- What it does: carries a cleaning disc under a window robot and turns it at 70 rpm.
- Heights are from the glass, in mm.
- Bearings: two, bore 8, width 5, at z 21.5 to 26.5 and z 38.2 to 43.2. Their inner rings are pressed on.
- Gear wheel: hub from z 28 to 38, bore 9.92 with flats 8.32 apart; it is pressed on from above.
- Disc: plastic hub, bore 8.1 with flats 5.6 apart, a loose fit, up to z 20.4. Its floor meets the shaft's end at z 10.5 and is held from below by an M3 x 8 screw, which reaches z 16.
- Loads: 0.95 N m running, 1.95 N m peak; 37 N upward into the upper bearing.
- The lower end gets wet.
- Quantity: 120,000 a year.

Water at the lower end and a tapped hole point to stainless 303, which resists damp and cuts freely. The shaft is turned from bar, 32.7 mm long.

A 10 mm collar between the bearings gives each inner ring a shoulder, at z 26.5 and 38.2. The upper shoulder passes the 37 N to its bearing. The journals are 8.005 mm, a light press in the rings.

Two pairs of flats carry the torque, so neither wheel nor disc relies on friction. Both are milled with the shaft standing in a collet. The wheel's flats run out at the collar's upper end, so the wheel is pressed on before the upper bearing. The disc's flats stop at z 20.6, below the lower bearing.

The M3 thread is 7 mm deep and the screw uses 5.5 mm of it. Between thread and flat 1.25 mm of steel is left.

CAD program (build123d, mm):

```python
"""Output shaft."""

from build123d import *

WHEEL_HUB_Z = (28, 38)
BIG_BEARING = (8, 16, 5, 10.6)  # 688-2RS, sealed: bore, outside, width, inner ring's outside diameter
JOURNAL_GRIP = 0.005  # k5
LOWER_BEARING_Z, UPPER_BEARING_Z = 21.5, 38.2
SHAFT_Z, SHAFT_COLLAR, WHEEL_FLATS, DISC_FLATS, DISC_FLATS_Z = 10.5, 10, 8.4, 5.5, 20.6
FOOT = (Align.CENTER, Align.CENTER, Align.MIN)


def section(*points):
    """A face in the XZ plane through (x, z) corners."""
    return Face(Wire.make_polygon([(x, 0, z) for x, z in points]))


SHAFT_TOP = UPPER_BEARING_Z + BIG_BEARING[2]
SHAFT_SHOULDER = LOWER_BEARING_Z + BIG_BEARING[2]
SHAFT_THREAD = 7

r, collar = (BIG_BEARING[0] + JOURNAL_GRIP) / 2, SHAFT_COLLAR / 2
with BuildPart() as shaft:
    revolve(section(
        (1.5, SHAFT_Z), (r - 0.4, SHAFT_Z), (r, SHAFT_Z + 0.4), (r, SHAFT_SHOULDER), (collar, SHAFT_SHOULDER), (collar, UPPER_BEARING_Z - 0.3),
        (collar - 0.3, UPPER_BEARING_Z), (r, UPPER_BEARING_Z), (r, SHAFT_TOP - 0.4), (r - 0.4, SHAFT_TOP), (0, SHAFT_TOP),
        (0, SHAFT_Z + SHAFT_THREAD + 3), (1.25, SHAFT_Z + SHAFT_THREAD + 2.25), (1.25, SHAFT_Z + SHAFT_THREAD), (1.5, SHAFT_Z + SHAFT_THREAD)), Axis.Z)
    for across, z0, z1 in ((DISC_FLATS, SHAFT_Z, DISC_FLATS_Z), (WHEEL_FLATS, WHEEL_HUB_Z[0], UPPER_BEARING_Z)):
        with Locations((0, 0, z0)), GridLocations(across + 2, 0, 2, 1):
            Box(2, SHAFT_COLLAR, z1 - z0, align=FOOT, mode=Mode.SUBTRACT)

result = shaft.part
```
